This is the rain roof over the outdoor control cabinet of a facade robot. Warm air leaves the cabinet under it.

Datum: the front left corner of the cabinet's top, x to the right, y to the back.

- The cabinet is 910 × 380 mm. Its door opens at the front, below the top.
- Four posts with M6 threads stand 55 mm high at x 130 and 800, y 90 and 320.
- Two air outlets have collars 25 mm high. About 100 m³/h must escape.
- Braking resistors up to 38 mm high stand on the top.
- An anemometer (330 g) at (72, 75) and a signal lamp (240 g) at (880, 75) stand on the roof, each on an M16 stem.
- Wind-driven rain must not blow straight into the collars.
- 30 a year.

Rain and air want opposite things at the roof's edge, so the edge height settles the design. I bend all four sides down by 52° to a depth of 40 mm. The lower edge then hangs about 16 mm above the cabinet's top and 9 mm below the collars' rims, so level rain meets metal before it meets an opening. At the corners, sides that began only as wide as their bends would leave a slit about 2.5 mm wide between neighbours, and rain could blow through it toward a collar. So each side is 1.6 mm longer at both ends, below the bend. That leaves a seam of 0.2 mm, and the weld closes it, together with the hole of about 2.5 mm where two bends end.

The gap runs round some 2.9 m of edge, about 0.046 m². At 100 m³/h the air leaves at only 0.6 m/s.

The sloping sides carry water outward. The roof spreads to about 1,012 × 452 mm and overhangs the cabinet by 36 mm or more on every side, including the door.

It is 1.5 mm DC01, laser-cut, bent on a press brake, welded at the corners and powder-coated. The bent edges stiffen the flat top. Four 6.6 mm holes meet the posts, and two 16.3 mm holes take the stems of lamp and anemometer.

The part in CadQuery (millimetres):

```python
"""Roof. Origin in the middle of the flat top's outer face, z up: x 465, y 190 and 56.5 above the cabinet's datum."""

import math
import cadquery as cq

BOX_W = 380
CAB_L = 910
ROOF_L = 950
ROOF_W = 390
ROOF_H = 40
ROOF_T = 1.5
ROOF_ANGLE = 52
ROOF_X = CAB_L / 2 + 10
ROOF_POSTS = [(x, y) for x in (130, 800) for y in (90, 320)]
VANE_AT, TOWER_AT = (72, 75), (880, 75)
CLEAR = {3: 3.4, 4: 4.5, 5: 5.5, 6: 6.6, 8: 9, 10: 11, 12: 13, 16: 17.5}
BEND = 1.5  # inside radius of a bend, in thicknesses
SEAM = 0.2  # between neighbouring sides at a corner; welded shut, with the small hole where the bends end


def flange(half, length, t, reach, angle=90, flare=0, grow=0):
    """A bend and its leg, on the +x side of a sheet that ends at x = half. reach: the leg's flat; flare: how much wider it ends, a side; grow: how much wider than the bend it starts, a side."""
    r, a = BEND * t, math.radians(angle)
    bend = (
        cq.Workplane("YZ", origin=(half, 0, -r - t))
        .moveTo(0, r + t / 2)
        .rect(length, t)
        .revolve(angle, (0, 0, 0), (1, 0, 0))
    )
    start = (half + r * math.sin(a), 0, -r - t + r * math.cos(a))
    normal = (math.sin(a), 0, math.cos(a))
    root = length / 2 + grow
    tip = root + flare
    leg = (
        cq.Workplane(cq.Plane(origin=start, xDir=(0, -1, 0), normal=normal))
        .polyline([(-root, 0), (root, 0), (tip, reach), (-tip, reach)])
        .close()
        .extrude(t)
    )
    return bend.union(leg)


def pan(length, width, depth, t, angle=90):
    """A tray, open downward from its outer face at z = 0, with four flanges, and a seam for the weld between them at each corner."""
    a, outer = math.radians(angle), (BEND + 1) * t
    flat_l, flat_w = (size - 2 * outer * math.tan(a / 2) for size in (length, width))
    reach = (depth - outer * (1 - math.cos(a))) / math.sin(a)
    grow = BEND * t * math.sin(a) - SEAM / math.sqrt(2)  # the bend carries each leg so far out from its neighbour
    tray = cq.Workplane("XY").rect(flat_l, flat_w).extrude(-t)
    for turn, half, span in (
        (0, flat_l / 2, flat_w),
        (180, flat_l / 2, flat_w),
        (90, flat_w / 2, flat_l),
        (270, flat_w / 2, flat_l),
    ):
        side = flange(half, span, t, reach, angle, reach * math.cos(a), grow)
        tray = tray.union(side.rotate((0, 0, 0), (0, 0, 1), turn))
    return tray


def local(x, y):
    return (x - ROOF_X, y - BOX_W / 2)


roof = (
    pan(ROOF_L, ROOF_W, ROOF_H, ROOF_T, ROOF_ANGLE)
    .faces(">Z")
    .workplane(origin=(0, 0, 0))
    .pushPoints([local(*p) for p in ROOF_POSTS])
    .hole(CLEAR[6])
    .faces(">Z")
    .workplane(origin=(0, 0, 0))
    .pushPoints([local(*VANE_AT), local(*TOWER_AT)])
    .hole(16.3)
)

result = roof
```
